In a servo's gear train this pinion passes 0.24 N·m at stall from a hat-shaped wheel to the next gear, at up to 1,130 rpm, greased.

Heights are from its lower end. A fixed 2 mm hardened pin runs through it. It stands on a plastic boss at -0.05 mm, and a brass flange limits it at 5.95; end float should be about 0.25. The hat's web, 2.0 mm thick, has to be fixed on it from 0 to 2.0 and is a separate part whose hole can have any shape. The driven wheel has 31 teeth, module 0.4, shift -0.27, at 8.25 mm centre distance, between 3.2 and 5.6.

The hat is wide and its rim hangs below the pinion, so tilt on the pin matters: keep it to about 0.2°. The yearly number is 10,000.

Tilt sets the length. With a 2.02 bore on a 2 mm pin, the full 5.75 mm between the thrust faces gives 0.02 / 5.75, or 0.2°. A bore only as long as the working teeth would let the hat's rim wobble more than twice as far.

Ten teeth of module 0.4 suit the 31-tooth wheel at 8.25. A shift of +0.4 takes out nearly all the undercut and leaves 0.65 of steel between root and bore. The tooth force is about 0.24 / 0.002 = 120 N on a small pinion that turns three times per turn of its mate, so it is 16MnCr5, hobbed and case-hardened.

The lower 2.0 mm of the teeth is turned down to 4.2 diameter and pressed 0.02 tight into the hat's web. The shortened teeth drive it, and the shoulder above them locates it. A 0.15 lead-in starts the pressing.

The model, in FreeCAD:

```python
"""Second pinion."""

import math

import FreeCAD as App
import Part
from FreeCAD import Vector

SLIP, FLOAT = 0.05, 0.25  # play at pilots and thrust faces; end float of each shaft, which the mouldings vary by 0.2 at most
CEILING = 12.4
PRESSURE_ANGLE, BACKLASH = 20, 0.015
PINION_2 = (0.4, 10, 0.4)  # module, teeth, shift
FACE_1 = 1
GEAR_GAP = 0.5  # between teeth that pass over each other: twice the end float
HAT_H = 5.2
HAT_WEB = 2
SPIGOT_2 = (4.2, HAT_WEB)  # diameter, length
SPIGOT_LEAD_IN = 0.15
PIN_BORE = 2.02
BUSH_FLANGE_T = 0.25
DECK_T = 1.2
GEAR_1_Z = DECK_T + BUSH_FLANGE_T + SLIP
WHEEL_2_Z = GEAR_1_Z + FACE_1 + GEAR_GAP
PINION_2_Z = WHEEL_2_Z + HAT_H - HAT_WEB
TRAIN_TOP = CEILING - BUSH_FLANGE_T - FLOAT  # of gears 2 and 3 when they lie on their lower thrust faces
PINION_2_L = TRAIN_TOP + SLIP - PINION_2_Z


def polar(r, angle):
    return Vector(r * math.cos(math.radians(angle)), r * math.sin(math.radians(angle)), 0)


def tip_d(gear):
    module, teeth, shift = gear
    return module * (teeth + 2 + 2 * shift)


def gear_outline(gear):
    """Involute teeth, the first one on +x."""
    module, teeth, shift = gear
    alpha = math.radians(PRESSURE_ANGLE)
    pitch = module * teeth / 2
    base, root, tip = pitch * math.cos(alpha), pitch + module * (shift - 1.25), tip_d(gear) / 2
    thickness = module * (math.pi / 2 + 2 * shift * math.tan(alpha)) - BACKLASH

    def flank(r, side, turn):
        roll = math.acos(min(base / r, 1))
        half = thickness / (2 * pitch) + math.tan(alpha) - alpha - math.tan(roll) + roll
        return polar(r, turn + side * math.degrees(half))

    foot = max(base, root)
    middle = 0.6 * foot + 0.4 * tip
    step = 360 / teeth
    edges = []
    for i in range(teeth):
        turn = i * step
        edges += [
            Part.LineSegment(flank(root, -1, turn), flank(foot, -1, turn)).toShape(),
            Part.Arc(flank(foot, -1, turn), flank(middle, -1, turn), flank(tip, -1, turn)).toShape(),
            Part.Arc(flank(tip, -1, turn), polar(tip, turn), flank(tip, 1, turn)).toShape(),
            Part.Arc(flank(tip, 1, turn), flank(middle, 1, turn), flank(foot, 1, turn)).toShape(),
            Part.LineSegment(flank(foot, 1, turn), flank(root, 1, turn)).toShape(),
            Part.Arc(flank(root, 1, turn), polar(root, turn + step / 2), flank(root, -1, turn + step)).toShape(),
        ]
    return Part.Face(Part.Wire(edges))


gear = PINION_2
length = PINION_2_L
spigot_d, spigot_length = SPIGOT_2

r, outside = spigot_d / 2, tip_d(gear)
cut = [(r - SPIGOT_LEAD_IN, 0), (outside, 0), (outside, spigot_length), (r, spigot_length), (r, SPIGOT_LEAD_IN)]
profile = Part.Face(Part.makePolygon([Vector(0, y, z) for y, z in cut + cut[:1]]))

part = gear_outline(gear).extrude(Vector(0, 0, length))
part = part.cut(profile.revolve(Vector(0, 0, 0), Vector(0, 0, 1), 360))
part = part.cut(Part.makeCylinder(PIN_BORE / 2, length))

result = part
Part.show(result)
```
